On a wet bench each pump motor's cord goes down through the deck. The deck must lift out for cleaning without disturbing the cord, so a small fixed piece in the well's rear corner takes the cord instead.

- Two upright PP walls meet at the corner; the piece may be welded to both.
- Its top lies flush with the deck surface. A ledge under the deck starts 15 mm below that surface.
- The deck can give up at most 60 x 40 mm there.
- Cord 5.7 mm, held by an M12 x 1.5 gland with a shank of 8 mm, 15 across flats.
- A tug on the cord, taken as 50 N.
- Acid splashes.
- 40 a year.

The tab is 50 x 32 mm of 12 mm natural PP, routed and then tapped M12 x 1.5 in its middle. At 12 mm it takes the gland's whole 8 mm shank in thread, needs no nut below, and stays 3 mm clear of the ledge.

The hole sits 25 mm from one wall and 16 mm from the other, which leaves 7 mm beside the corners of the gland's hexagon. A 50 N tug, carried by the weld on the short edge alone, bends the 24 mm of straight edge there with 50 x 25 = 1250 N·mm on 576 mm³: under 3 MPa.

All four corners are R4. The one in the well's corner stands back only 1.7 mm from where the walls meet, and a bead of 3 mm rod stands out about 2.7 mm there. The weld that runs up between the walls is therefore scraped back at the tab's height before the tab goes in.

The tab alone doesn't free the deck. The pump stands in a closed opening of the deck, and its cord crosses the strip between that opening and the tab, so a deck in one piece catches under the cord. The decks' designer is therefore asked to make the strip behind the opening a loose bar: in the left deck over the whole width, 753 x 82 mm, and in the right deck over the first 250 mm from the tab's side, 64 mm deep. In the right well the motor's purge hose, which crosses the deck too, is first pulled out of its push-in fitting. The bar's end away from the tab is then lifted, in the left well over the rim, 75 mm above the deck, and in the right over the rest of the deck, and the bar is drawn out endways from under the cord. The rest of the deck is then open toward the tab and lifts straight up. Its arms beside the opening are slender, in the right deck down to 17 mm wide and 483 mm long, so it is lifted by its front part.

A slot for the cord would miss the limit of 60 x 40 mm. With the tab's notch, it would reach 32 + 50 = 82 mm in from the rear edge of the left deck and 32 + 32 = 64 mm in the right, and the left deck's rear bar would hang by a strip only 20 mm wide. With the loose bar, the deck gives up only the notch, 50 x 32 mm. The bar lies on the ledges at the walls. Its front edge needs a strip 20 mm wide and 3 mm thick welded under it along the opening, which carries it on the bath's flange, 3 mm below the deck.

The program below draws the tab alone, and its M12 x 1.5 thread as a plain 12 mm hole. The hole is routed to 10.5 mm, which leaves the tap its thread.

CAD program (build123d, mm):

```python
"""Cord tab. The origin is the middle of its underside; its top, at z = 12, lies flush with the deck."""

import math
from typing import NamedTuple
from build123d import *

class Area(NamedTuple):
    """A rectangle: (x, y) on a level piece, (x, z) on one that faces forward, (y, z) on one that faces sideways."""
    u0: float
    u1: float
    v0: float
    v1: float
    w = property(lambda a: a.u1 - a.u0)
    h = property(lambda a: a.v1 - a.v0)
    u = property(lambda a: (a.u0 + a.u1) / 2)
    v = property(lambda a: (a.v0 + a.v1) / 2)

    def grown(self, du, dv=None):
        dv = du if dv is None else dv
        return Area(self.u0 - du, self.u1 + du, self.v0 - dv, self.v1 + dv)

    def rim(self, across, up):
        """Evenly spaced places round the edge."""
        return [(self.u0 + self.w * i / (across - 1), self.v0 + self.h * k / (up - 1))
                for i in range(across) for k in range(up) if i in (0, across - 1) or k in (0, up - 1)]

    def spaced(self, pitch):
        """Places round the edge, that far apart at most."""
        return self.rim(math.ceil(self.w / pitch) + 1, math.ceil(self.h / pitch) + 1)


HALF = 838
SHEET = 12
SIDE = 20
CORNER = 4
INNER = HALF - SIDE
GIRDER_T = 25
DIVIDE = 11
RIM = GIRDER_T + SHEET
WELLS = [Area(-INNER + RIM, DIVIDE - RIM, 65, 935), Area(DIVIDE + RIM, INNER - RIM, 65, 935)]
CORD_TABS = [Area(well.u0, well.u0 + 50, well.v1 - 32, well.v1) for well in WELLS]  # fixed corners of the decks
CORD_AT = [(tab.u, tab.v) for tab in CORD_TABS]


def patch(area, r=0, mode=Mode.ADD):
    """A rectangle with corners of r; a slot where r is half its height."""
    with Locations((area.u, area.v)):
        if 2 * r >= area.h:
            SlotOverall(area.w, area.h, mode=mode)
        elif r:
            RectangleRounded(area.w, area.h, r, mode=mode)
        else:
            Rectangle(area.w, area.h, mode=mode)


area = CORD_TABS[0]
t = SHEET
r = CORNER
windows = ()
holes = [(12, CORD_AT[:1])]  # M12 x 1.5, drawn plain; routed to 10.5 for the tap

with BuildPart() as part:
    with BuildSketch():
        with Locations((-area.u, -area.v)):
            patch(area, r)
            for window, corner in windows:
                patch(window, corner, Mode.SUBTRACT)
            for d, places in holes:
                with Locations(*places):
                    Circle(d / 2, mode=Mode.SUBTRACT)
    extrude(amount=t)

result = part.part
```
